- Ties the two upright tubes of a drill mast into a ladder, at five heights 650 mm apart.
- The tubes are 70 mm square with inner faces 220 mm apart. The flat of each face is 54 mm wide.
- A feed chain runs up in front and down behind. Its plates come within 42 mm of the tubes' centre plane on both sides.
- The lowest and the highest of the five also carry end stops on the front: two brackets, 88 mm either side of the middle, each needing 89 mm of height to weld to.
- Each stop takes up to 3.75 kN, upright, 88 mm ahead of the centre plane.
- Open air, vibration from rock drills.
- Five a rig, 300 a year.

The end stops decide the section. A force of 3.75 kN acting 88 mm ahead twists each end with 330 N m. A flat bar or an open channel would wind up under that, so I use a closed tube, 50 x 100 x 3, where the shear is about 12 MPa.

It stands with its 100 mm side upright: that gives the brackets their 89 mm, of which 88 mm is flat, and stiffens the ladder against racking. The welds at a bracket's top and bottom run onto the rung's rounded corners; the last 1 mm of the bracket stands off by less than 0.1 mm there, which the weld fills. The 50 mm depth sits on the 54 mm flat of the mast tubes, with 2 mm to spare on each side, so the rung's end meets no rounded corner. A 3 mm fillet runs 1 mm onto the corner, which has dropped by less than 0.1 mm there and does no harm. 17 mm remains to the chain on each side.

All five are the same, though only two carry stops; one saw setting of 220 mm with square ends then makes the lot. They are welded in the mast's jig and painted with it.

CAD program (build123d, mm):

```python
"""Mast rung. It lies along z with one end at z = 0; on the mast y points up, and x = 0 is the tubes' centre plane."""

from build123d import *

MAST = (70, 70, 4)
MAST_Y = 145
MAST_INSIDE = MAST_Y - MAST[1] / 2
MAST_RUNG = (50, 100, 3)


def box_tube(section, length):
    """Cold-formed hollow section along z."""
    width, height, wall = section
    with BuildSketch(mode=Mode.PRIVATE) as outline:
        RectangleRounded(width, height, 2 * wall)
        RectangleRounded(width - 2 * wall, height - 2 * wall, wall, mode=Mode.SUBTRACT)
    extrude(outline.sketch, length)


section = MAST_RUNG
length = 2 * MAST_INSIDE

with BuildPart() as tube:
    box_tube(section, length)

result = tube.part
```
